Design a sterile, disposable tray of 96 flat-bottomed wells for growing cells and reading them from below; 1,000,000 are needed a year, at low cost and no more than 55 g each. Nests and readers take its base, 127.76 x 85.48 mm with a flange 2.41 mm high, and its top at 14.35 mm; the wells sit at 9 mm pitch in 12 columns and 8 rows, centred on the base. Robot jaws press the middle of the long sides with 20 N, where the flange may rise to 6.85 mm. Each well holds 320 µl above at least 25 mm² of flat clear floor, 1 mm thick at most, and takes an adhesive film on its mouth. Trays stack on each other with at most 0.5 mm of slide either way, floors touching nothing, and a centrifuge loads the wells with 1,320 N in all while a carrier holds the base edge from below and from spreading.

Floors that are read through and a million cheap trays a year point to one injection moulding in clear medical polystyrene, with no joint to leak.

The wells hang from a 1.5 mm deck as cups with walls of about 0.8 mm and floors of 0.85 mm, 2.85 mm above the bench. The deck alone would break under 1,320 N, so webs about 3 mm wide tie each cup to its neighbours over its full height. The deck thickens to 2 mm in its margin, where the load reaches the 1.5 mm wall.

Each bore tapers from 6.9 to 6.38 mm to release its pin and holds 369 µl. Separate rims, 0.4 mm high and in one plane, give the film a 0.53 mm land.

The flange rises to 6.5 mm at the jaws, with five gussets inside each long wall to keep it square to the deck. Eight pads inside the flange leave 0.32 mm of play a side in a stack. Every wall has draft, and nothing is undercut.

CAD program (CadQuery, mm):

```python
"""Plate."""

import math
import cadquery as cq

LENGTH, WIDTH, HEIGHT = 127.76, 85.48, 14.35
CORNER_R = 3.18
FLANGE_H, FLANGE_W = 2.41, 2.2
BAR_L, BAR_R = 20, 0.8  # pinch bars for a robot's jaws
BAR_H = 6.5  # under the standard's 6.85
WALL, DECK_T = 1.5, 1.5
MARGIN_T = 2  # the deck between wall and wells, which carries them in a centrifuge
SKIRT_T, LEDGE_T = 1.3, 1.0  # side and top of the flange
DRAFT, RIB_DRAFT, TIP_DRAFT = 1.0, 0.5, 5  # walls and cups, sides of the ribs, tips of the end ribs
STEP_DRAFT = 10  # flanks of the rims and of the writing field
CUT_CORNER = 5  # marks column 1 and keys a lid
BODY_R, INSIDE_R, EDGE_R = 1.5, 0.8, 0.3
ROOT_R, RIB_ROOT_R = 0.5, 0.25  # inside corners of the walls, and of the ribs
FIELD_X, FIELD_W, FIELD_L = 57.5, 4.5, 42  # writing field, matt from the mould
FIELD_DEPTH = 0.1
COLUMNS, ROWS, PITCH = 12, 8, 9
MOUTH_D, RIM_D, RIM_H = 6.9, 8.3, 0.4
FLARE = 0.1  # lead-in at a mouth; it leaves a land of 0.5 for a sealing film
WELL_DEPTH, FLOOR_D, FLOOR_T = 10.65, 6.38, 0.85  # 32 mm2 with its corner radius, 369 ul to the brim
RIM_FOOT = 0.1
WELL_R = 0.15  # round a floor
CUP_D = 8.4  # outside of a well, under the deck
WEB_R = 1.0  # hollow flanks of the webs that tie each cup to the next
CUP_ROOT_R = 0.9  # where the outer cups meet the margin
RIB_T = 1.0
GUSSETS, GUSSET_PITCH = 5, 2 * PITCH
GUSSET_TOP, GUSSET_FOOT = 2.8, 1  # reach from the wall
END_RIB_L = 7.8
END_RIB_H = 2.8
PAD_X, PAD_Y, PAD_R, PAD_REACH = 50, 30, 4.5, 0.8  # they centre the plate on the deck of another
LEAD_IN = 0.5  # at the foot of a pad
DECK_Z = HEIGHT - RIM_H
CEILING_Z, MARGIN_Z = DECK_Z - DECK_T, DECK_Z - MARGIN_T
LEDGE_Z = FLANGE_H - LEDGE_T
FLOOR_Z = HEIGHT - WELL_DEPTH
CUP_H = CEILING_Z - FLOOR_Z + FLOOR_T


def footprint(inset):
    """Plan of the flange."""
    return (
        cq.Sketch()
        .rect(LENGTH - 2 * inset, WIDTH - 2 * inset)
        .vertices()
        .fillet(CORNER_R - inset)
    )


def skirt_plan(narrowing):
    """Inside of the flange, with two stacking pads at each corner."""
    inset = SKIRT_T + narrowing
    pad_x, pad_y = (size / 2 - SKIRT_T - PAD_REACH + PAD_R for size in (LENGTH, WIDTH))
    pads = [
        cq.Location((0, 0, 0), (0, 0, 1), turn) * cq.Location((x, y, 0))
        for turn in (0, 180)
        for x, y in ((PAD_X, pad_y), (-PAD_X, pad_y), (pad_x, PAD_Y), (pad_x, -PAD_Y))
    ]
    return (
        cq.Sketch()
        .rect(LENGTH - 2 * inset, WIDTH - 2 * inset)
        .push(pads)
        .circle(PAD_R + narrowing, mode="s")
        .reset()
        .vertices()
        .fillet(CORNER_R - inset)
    )


def body_outline(inset, radius):
    """Plan of the wall at its foot, with the two cut corners."""
    return (
        cq.Sketch()
        .rect(LENGTH - 2 * (FLANGE_W + inset), WIDTH - 2 * (FLANGE_W + inset))
        .vertices("<X")
        .chamfer(CUT_CORNER - (2 - math.sqrt(2)) * inset)
        .reset()
        .vertices()
        .fillet(radius)
    )


def flange(base, inset, bar_r, edge_r):
    """The flange with its two pinch bars, or the room inside them."""
    bars = (
        cq.Workplane()
        .rect(BAR_L - 2 * inset, WIDTH - 2 * inset)
        .extrude(BAR_H - inset, taper=DRAFT)
    )
    return (
        base.union(bars)
        .edges("|Y")
        .filter(lambda e: abs(e.Center().x) < BAR_L)
        .fillet(bar_r)
        .faces(">Z")
        .edges("|X")
        .fillet(edge_r)  # runs on all round
    )


def gusset(end_rib=False):
    """A tapered rib on the -x side of a wall that stands at x = 0; its back runs out to the flange."""
    back, low = FLANGE_W + WALL, MARGIN_Z - END_RIB_H
    rib = (
        cq.Workplane("XZ")
        .polyline([(back, FLANGE_H), (back, MARGIN_Z), (-GUSSET_TOP, MARGIN_Z), (-GUSSET_FOOT, FLANGE_H)])
        .close()
        .extrude(RIB_T, both=True)
    )
    if end_rib:
        tip = END_RIB_H * math.tan(math.radians(TIP_DRAFT)) - END_RIB_L
        rib = rib.union(
            cq.Workplane("XZ")
            .polyline([(0, low), (0, MARGIN_Z), (-END_RIB_L, MARGIN_Z), (tip, low)])
            .close()
            .extrude(RIB_T, both=True)
        )
    corners = cq.selectors.BoxSelector((-PITCH, -RIB_T, 0), (0, RIB_T, (low + MARGIN_Z) / 2))
    rib = rib.edges("|Y").edges(corners).fillet(INSIDE_R)
    # Drafted sides, RIB_T apart at the underside of the deck
    top = RIB_T / 2
    foot = top - CEILING_Z * math.tan(math.radians(RIB_DRAFT))
    sides = (
        cq.Workplane("YZ")
        .polyline([(-foot, 0), (foot, 0), (top, CEILING_Z), (-top, CEILING_Z)])
        .close()
        .extrude(PITCH, both=True)
    )
    return rib.intersect(sides).faces("<Z").edges("|X").fillet(EDGE_R)


def cup_wire(centres, z, edge=0):
    """Flanks of a closed row of cups and of their webs at height z, on the left of the row."""
    narrowing = (CEILING_Z - z) * math.tan(math.radians(DRAFT)) - edge
    cup_r, web_r = CUP_D / 2 - narrowing, WEB_R + narrowing
    reach = CUP_D / 2 + WEB_R
    rise = math.sqrt(reach**2 - (PITCH / 2) ** 2)
    cups = [cq.Vector(x, y, z) for x, y in centres]

    def left(a, b):
        return cq.Vector(a.y - b.y, b.x - a.x, 0).normalized()

    def hub(a, b):
        return (a + b) * 0.5 + left(a, b) * rise

    def joint(cup, web):
        return cup + (web - cup) * (cup_r / reach)

    edges = []
    for a, b, c in zip(cups, cups[1:] + cups[:1], cups[2:] + cups[:2]):
        web, next_web = hub(a, b), hub(b, c)
        crest = b + (left(a, b) + left(b, c)).normalized() * cup_r
        edges.append(cq.Edge.makeThreePointArc(joint(a, web), web - left(a, b) * web_r, joint(b, web)))
        edges.append(cq.Edge.makeThreePointArc(joint(b, web), crest, joint(b, next_web)))
    return cq.Wire.assembleEdges(edges)


def well_block():
    """The 96 cups, still solid, in one block."""
    x, y = (COLUMNS - 1) * PITCH / 2, (ROWS - 1) * PITCH / 2
    ring = (
        [(-x, -y + i * PITCH) for i in range(ROWS - 1)]
        + [(-x + i * PITCH, y) for i in range(COLUMNS - 1)]
        + [(x, y - i * PITCH) for i in range(ROWS - 1)]
        + [(x - i * PITCH, -y) for i in range(COLUMNS - 1)]
    )
    return cq.Solid.makeLoft([cup_wire(ring, CEILING_Z - CUP_H), cup_wire(ring, CEILING_Z)], True)


def cell():
    """The room between four cups, up to the thinner deck."""
    h = PITCH / 2
    ring = [(-h, -h), (h, -h), (h, h), (-h, h)]
    return cq.Solid.makeLoft(
        [
            cup_wire(ring, FLANGE_H),
            cup_wire(ring, CEILING_Z - EDGE_R),
            cup_wire(ring, CEILING_Z, EDGE_R),
        ],
        True,
    )


def hollow():
    """The room under the plate, less the pads, ribs and cups that stand in it."""
    wall_x, wall_y = (size / 2 - FLANGE_W - WALL for size in (LENGTH, WIDTH))
    narrowing = LEDGE_Z * math.tan(math.radians(DRAFT))
    skirt = (
        cq.Workplane()
        .placeSketch(skirt_plan(0), skirt_plan(narrowing).moved(cq.Location((0, 0, LEDGE_Z))))
        .loft(ruled=True)
    )
    # Inside of the body
    body = cq.Workplane().placeSketch(body_outline(WALL, INSIDE_R)).extrude(MARGIN_Z, taper=DRAFT)
    room = flange(skirt, SKIRT_T, ROOT_R, EDGE_R).union(body).faces(">Z").edges().fillet(ROOT_R)

    # Five gussets on each long wall
    side_rib = gusset().val()
    ribs = (
        cq.Workplane(origin=(wall_y, 0, 0))
        .rarray(1, GUSSET_PITCH, 1, GUSSETS)
        .eachpoint(lambda loc: side_rib.moved(loc))
    )
    room = room.cut(ribs.rotate((0, 0, 0), (0, 0, 1), 90)).cut(ribs.rotate((0, 0, 0), (0, 0, 1), -90))
    room = (
        room.edges()
        .filter(
            lambda e: abs(e.Center().y) > wall_y - ROOT_R
            and e.Center().z > FLANGE_H + INSIDE_R
            and abs(math.remainder(e.Center().x, GUSSET_PITCH)) < RIB_T
        )
        .fillet(RIB_ROOT_R)
    )

    # Cups hang from the deck
    room = room.cut(cq.Workplane(obj=well_block()))
    cup_roots = room.faces(">Z").val().innerWires()[0].Edges()
    room = room.newObject(cup_roots).fillet(CUP_ROOT_R)

    # One rib on each short wall, which runs on under the deck into the roots of the cups
    end_rib = gusset(end_rib=True).translate((wall_x, 0, 0))
    room = room.cut(end_rib).cut(end_rib.rotate((0, 0, 0), (0, 0, 1), 180))
    return (
        room.edges()
        .filter(
            lambda e: abs(e.Center().x) > wall_x - ROOT_R
            and e.Center().z > FLANGE_H + INSIDE_R
            and abs(e.Center().y) < RIB_T
        )
        .fillet(RIB_ROOT_R)
    )


def grid(shape, columns, rows):
    """Copies of a shape at the pitch of the wells."""
    return (
        cq.Workplane()
        .rarray(PITCH, PITCH, columns, rows)
        .eachpoint(lambda loc: shape.moved(loc))
    )


plate = flange(
    cq.Workplane().placeSketch(footprint(0)).extrude(FLANGE_H, taper=DRAFT), 0, BAR_R, EDGE_R
)

# Wall and deck
plate = (
    plate.union(cq.Workplane().placeSketch(body_outline(0, BODY_R)).extrude(DECK_Z, taper=DRAFT))
    .edges(cq.selectors.NearestToPointSelector((LENGTH / 2 - FLANGE_W, 0, FLANGE_H)))
    .fillet(ROOT_R)  # runs on all round, over the bars
    .faces(">Z")
    .edges()
    .fillet(EDGE_R)
)

# Writing field
plate = plate.cut(
    cq.Workplane(origin=(FIELD_X, 0, DECK_Z))
    .rect(FIELD_W, FIELD_L)
    .extrude(-FIELD_DEPTH, taper=STEP_DRAFT)
)

# Rims and bores
rim_top = RIM_D / 2 - RIM_H * math.tan(math.radians(STEP_DRAFT))
rim = cq.Workplane(obj=cq.Solid.makeCone(RIM_D / 2, rim_top, RIM_H, cq.Vector(0, 0, DECK_Z))).union(
    cq.Workplane(
        obj=cq.Solid.makeCone(
            RIM_D / 2 + RIM_FOOT, RIM_D / 2 - RIM_FOOT, 2 * RIM_FOOT, cq.Vector(0, 0, DECK_Z)
        )
    )
)
well = (
    cq.Workplane(obj=cq.Solid.makeCone(FLOOR_D / 2, MOUTH_D / 2, WELL_DEPTH, cq.Vector(0, 0, FLOOR_Z)))
    .faces("<Z")
    .edges()
    .fillet(WELL_R)
    .union(
        cq.Workplane(
            obj=cq.Solid.makeCone(
                MOUTH_D / 2 - FLARE, MOUTH_D / 2 + FLARE, 4 * FLARE, cq.Vector(0, 0, HEIGHT - 4 * FLARE)
            )
        )
    )
)
plate = plate.union(grid(rim.val(), COLUMNS, ROWS)).cut(grid(well.val(), COLUMNS, ROWS))

# Underside, and the lead-in that cuts the feet of the pads
plate = plate.cut(hollow()).cut(grid(cell(), COLUMNS - 1, ROWS - 1))
plate = plate.cut(
    cq.Workplane()
    .placeSketch(footprint(SKIRT_T + PAD_REACH - LEAD_IN))
    .extrude(PAD_REACH, taper=45)
)

result = plate
```
